A small underwater thruster needs a left-handed propeller. Distances run forward from the end face of the thruster's fixed nose, which is 24 mm across there.

- Shaft: 6 mm, with an M5 thread at its end. A lock nut, 8 mm across flats, bears at 24.5 mm.
- Drive: a loose cross pin, 2 mm across and 14 long, at 3.5 mm. It must not be able to slide out while running, yet must come out by hand for a seal change.
- Duct: a throat 78.6 mm across, from 4.5 to 21.5 mm.
- Give about 23 N standing still at 3,300 rpm for about 0.13 N m. Torque peaks at 0.46 N m.
- Fresh water, with some grit.
- Four a year.

Twisted blades at four a year rule out a mould, and milling them takes several set-ups. I have them sintered from PA12 powder, axis upright.

Three blades reach 76 mm across, 1.3 mm short of the throat. Pitch is 45 mm, so the blade angle falls from about 46 degrees at radius 7 to under 11 at the tip. The chord is widest, 31 mm, at radius 28, and thickness falls from 3 to 1.4 mm. Each blade carries 7.7 N about 16 mm out from the hub. On a root some 18 mm wide and 2.8 thick that makes about 5 MPa.

The hub tapers from 24 mm, matching the nose, to 16 mm under the nut, and starts 1 mm clear of the nose. Its bore is 6.3 mm.

A slot 15 mm long in the hub's rear face drops over the pin. Its ends are closed, so the pin can't leave until the propeller is off. The thrust is a target still to be measured.

CAD program (build123d, mm):

```python
"""Left propeller. z runs forward from the thruster's tail; the end face of the nose is at z = 135.5."""

import math
from build123d import *

THRUSTER_L = 175
PROP_D = 76
SHAFT_D = 6
NOSE_TIP_D = 24
PIN_D = 2
PIN_L = 14
PIN_Z = 139
PROP_Z, PROP_END, PROP_PITCH = 136.5, 160, 45
BLADE_Z, BLADES = 148, 3
BLADE_SECTIONS = [(7, 15, 3), (17, 24, 2.4), (28, 31, 1.8), (39, 25, 1.4)]  # radius, chord, thickness


def section(*points, plane=Plane.XZ):
    """The face inside an outline of lines and arcs."""
    with BuildSketch(plane) as face:
        with BuildLine():
            for a, b in zip(points, (*points[1:], points[0])):
                if len(b) == 3:
                    RadiusArc(a[:2], b[:2], b[2])
                elif a[:2] != b:
                    Line(a[:2], b)
        make_face()
    return face.sketch


hand = -1

with BuildPart() as blade:
    for radius, chord, thickness in BLADE_SECTIONS:
        slope = math.atan(PROP_PITCH / (2 * math.pi * radius))
        with BuildSketch(Plane((radius, 0, BLADE_Z), x_dir=(0, math.cos(slope), hand * math.sin(slope)), z_dir=(1, 0, 0))):
            SlotOverall(chord, thickness)
    loft()
    Cylinder(PROP_D / 2, 2 * THRUSTER_L, rotation=(0, 0, 180), mode=Mode.INTERSECT)
with BuildPart() as prop:
    revolve(section((0, PROP_Z), (NOSE_TIP_D / 2, PROP_Z), (8, PROP_END, -80), (0, PROP_END)), Axis.Z)
    with PolarLocations(0, BLADES, start_angle=60):
        add(blade.part)
    Hole(SHAFT_D / 2 + 0.15, THRUSTER_L)
    with Locations((0, 0, PIN_Z + PIN_D / 2)):
        Box(PIN_L + 1, PIN_D + 0.3, 6, align=(Align.CENTER, Align.CENTER, Align.MAX), mode=Mode.SUBTRACT)  # for the drive pin

result = prop.part
```
